- One of two elastic rings that centre a skateboard truck when the rider stops leaning. This one also carries weight.
- It sits on a 9.53 mm steel pin, in a 12 mm gap at the normal setting, and must already be under squeeze there.
- One end stands in a steel cup about 24 mm inside, 1.7 mm deep, with a 2 mm corner radius.
- The other end sits in a round seat in an aluminium ring, 24.2 mm across and 2.5 mm deep, with a 1.5 mm corner radius.
- The ring rocks up to 24 degrees on the pin.
- Along the pin it takes 350 N with a rider over one axle, and 880 N in a landing.
- Outdoors, 40,000 a year.

Rocking the ring 24 degrees moves the bushing's rim by about 12 x sin 24 = 5 mm, so it must be a soft solid that springs back. Polyurethane of 90A does this, and injection moulding suits a plain ring in these numbers.

- **Height:** 13 mm free in a 12 mm gap, which gives 1 mm of squeeze.
- **Width:** 24 mm at the ring's end, nearly filling the 24.2 mm seat, and 23.5 mm at the cup's end. This wide, almost straight form carries the landing at about 2.5 MPa (880 N over 356 mm²).
- **Corners:** 2 mm in the cup and 1.5 mm in the seat, to match both neighbours.
- **Bore:** 9.7 mm, opening to about 10 mm at the cup's end. The taper lets the core pin draw out, and the narrow end still slips over the steel pin.

CAD program (CadQuery, mm):

```python
"""Barrel bushing."""

import math
import cadquery as cq

BLEND_R = 1.5
BUSHING_D = 24
BARREL_END_D = 23.5
BUSHING_BORE = 9.7
PIN_DRAFT = 0.6
BARREL_H = 13
WASHER_R = 2


def tan(a): return math.tan(math.radians(a))


washer_end_d = BARREL_END_D
height = BARREL_H
blend_mid = BLEND_R * (1 - math.sqrt(0.5))

result = (
    cq.Workplane("XZ")
    .moveTo(BUSHING_D / 2, height - BLEND_R)
    .threePointArc(
        (BUSHING_D / 2 - blend_mid, height - blend_mid),
        (BUSHING_D / 2 - BLEND_R, height),
    )
    .lineTo(BUSHING_BORE / 2, height)
    .lineTo(BUSHING_BORE / 2 + height * tan(PIN_DRAFT), 0)
    .lineTo(washer_end_d / 2, 0)
    .close()
    .revolve(360, (0, 0), (0, 1))
    .faces("<Z")
    .edges(cq.selectors.RadiusNthSelector(-1))
    .fillet(WASHER_R)
)
```
